Close the top of a mop drive's gear case with a cover.

Datum: motor axis, heights from the motor's face, x along the gear train. The case's rim is at 12, its wall 1.6 mm thick. Its outline wraps circles of radius 14, 14.6, 18.3 and 16.7 at x 0, 15, 34.2 and 52.6, and of 2.5 round the screws at (11, ±16.2) and (74, 0). The screws are 2.2 mm, with heads 4.2 wide and 1.8 high. The robot's shell is at 15, right above.

Two 2 mm pins need their upper ends held: at x 15, ending at 12.9, and at x 34.2, ending at 13.2. The hubs of the gears on them end at 11.8 and 10.0. The second gear's toothed rim, 32 mm across, rises to 11.3 round a 25.6 mm recess, with its floor at 9.8. The last gear, at x 52.6, is pushed up by a spring with up to 4 N on a 3.4 mm stud ending at 11.8.

Grease stays inside. 600,000 a year.

The shell leaves only 3 mm above the rim, so the cover is a flat 2 mm plate. The screw heads sink 1 mm into it and end at 14.8; without that they would hit the shell.

It is injection moulded in glass-filled nylon, because it shares the pins' load with the case. The pin seats are 2.06 mm wide, so the cover drops over both pins at once, and they end blind at 13.4 to keep the grease in.

The second gear's hub ends low. A 5 mm boss reaches down to 10.2 into its recess, which leaves a gap of 0.2 mm above the hub and holds the pin close to the teeth. The other two gears run against the plate itself, also with 0.2 mm. The last one brings the spring's 4 N, little for a 2 mm plate.

Arcs 1.5 mm deep fit inside the case's wall at both ends, with 0.08 mm play, and locate the cover before the screws go in.

CAD program (build123d, mm):

```python
"""Mop gear cover."""

import math
from build123d import *

DRAFT = 0.6
SMALL_HOLE = 2.5
SMALL_BOSS = 5


def polar(r, angle, x=0, y=0):
    return x + r * math.cos(math.radians(angle)), y + r * math.sin(math.radians(angle))


def chain(*steps):
    """The axes of a gear train from the motor on, by centre distance and direction."""
    axes = [(0, 0)]
    for distance, angle in steps:
        axes.append(polar(distance, angle, *axes[-1]))
    return axes


PINION, FIRST_WHEEL = (0.5, 12, 0.3), (0.5, 48, -0.3)
FIRST_PINION = (0.6, 12, 0.3)
SECOND_WHEEL = (0.6, 52, -0.3)
SECOND_PINION, OUTPUT_GEAR, MOP_GEAR = (0.8, 12, 0.3), (0.8, 40, -0.3), (0.8, 34, -0.3)
PIN_D = 2
LONG_PIN_L, LONG_PIN_Z, COVER_SEAT_Z = 16, -2.8, 10.2  # the second gear's pin, and the foot of its boss in the cover
CASE_H = 12
CASE_T = 14
CASE_WALL = 1.6
WHEEL_MESHES = [(PINION, FIRST_WHEEL), (FIRST_PINION, SECOND_WHEEL), (SECOND_PINION, OUTPUT_GEAR)]
MOP_MESHES = [*WHEEL_MESHES[:2], (SECOND_PINION, MOP_GEAR)]


def train(meshes, *angles):
    return chain(*[(a[0] * (a[1] + b[1]) / 2, angle) for (a, b), angle in zip(meshes, angles)])


MOP_AXES = train(MOP_MESHES, 0, 0, 0)
MOP_RADII, MOP_BOSSES = (14, 14.6, 18.3, 16.7), [(11, 16.2), (11, -16.2), (74, 0)]


def circle(x, y, d):
    return Pos(x, y) * Face(Wire.make_circle(d / 2))


def hull(circles, grow=0):
    """The outline that a band takes round circles (x, y, r)."""
    circles = [(x, y, r + grow) for x, y, r in circles]
    outer = [max(circles, key=lambda c: c[0] * math.cos(k * math.pi / 90) + c[1] * math.sin(k * math.pi / 90) + c[2]) for k in range(180)]
    outer = [c for k, c in enumerate(outer) if c != outer[k - 1]]
    pairs = list(zip(outer, outer[1:] + outer[:1]))
    ways = [math.degrees(math.atan2(b[1] - a[1], b[0] - a[0]) - math.acos((a[2] - b[2]) / math.dist(a[:2], b[:2]))) for a, b in pairs]
    edges = []
    for k, (a, b) in enumerate(pairs):
        turn = (ways[k] - ways[k - 1]) % 360
        edges.append(Edge.make_three_point_arc(*[polar(a[2], ways[k - 1] + f * turn, *a[:2]) for f in (0, 0.5, 1)]))
        edges.append(Edge.make_line(polar(a[2], ways[k], *a[:2]), polar(b[2], ways[k], *b[:2])))
    return Face(Wire(edges))


def prisms(sketch, z0, z1, draft=DRAFT, on=Plane.XY):
    """Sketches extruded from z0 to z1, narrowing on the way; up to 3 high they take no draft."""
    solids = []
    for face in [f for s in (sketch if isinstance(sketch, list) else [sketch]) for f in s.faces()]:
        solid = Solid.extrude(Pos(0, 0, z0) * face, (0, 0, z1 - z0))
        if draft and abs(z1 - z0) > 3.01:
            walls = [f for f in solid.faces() if abs(f.normal_at().Z) < 0.5]
            solid = solid.draft(walls, Plane((0, 0, z0), z_dir=(0, 0, z1 - z0)), draft)
        solids.append(on.location * solid)
    return solids


def pad(*sizes, **words):
    add(prisms(*sizes, **words))


def pocket(*sizes, **words):
    add(prisms(*sizes, **words), mode=Mode.SUBTRACT)


def bosses(points, d, *sizes, **words):
    pad([circle(*p, d) for p in points], *sizes, **words)


def holes(points, d, z0, z1, draft=0, **words):
    pocket([circle(*p, d) for p in points], z0, z1, draft, **words)


def case_plan(axes, radii, screws, inset=0):
    return hull([(*p, r) for p, r in zip(axes, radii)] + [(*p, SMALL_BOSS / 2) for p in screws], -inset)


def cover_features(axes, radii, screws, long_pin=True):
    """The plate, a spigot that finds the case's wall where the gears leave room, the pins' seats and the screws' holes."""
    wall = case_plan(axes, radii, screws, CASE_WALL + 0.08)
    spigot = wall - hull([(*p, r) for p, r in zip(axes, radii)], -CASE_WALL - 1.4) & hull([(*p, r) for p, r in zip(axes, radii)], -CASE_WALL + 0.1)
    spigot -= [circle(*axes[2], 2 * radii[2] + 1), *[circle(*p, SMALL_BOSS + 7) for p in screws]]
    pad(case_plan(axes, radii, screws), CASE_H, CASE_T)
    pad([arc for arc in spigot.faces() if arc.area > 6], CASE_H, CASE_H - 1.5)
    if long_pin:
        bosses([axes[2]], 5, CASE_H, COVER_SEAT_Z)
    holes(axes[1:3], PIN_D + 0.06, COVER_SEAT_Z, LONG_PIN_Z + LONG_PIN_L + 0.2)
    holes(screws, SMALL_HOLE, CASE_H, CASE_T)
    holes(screws, 5.6, CASE_T - 1, CASE_T)


with BuildPart() as cover:
    cover_features(MOP_AXES, MOP_RADII, MOP_BOSSES)

result = cover.part
```
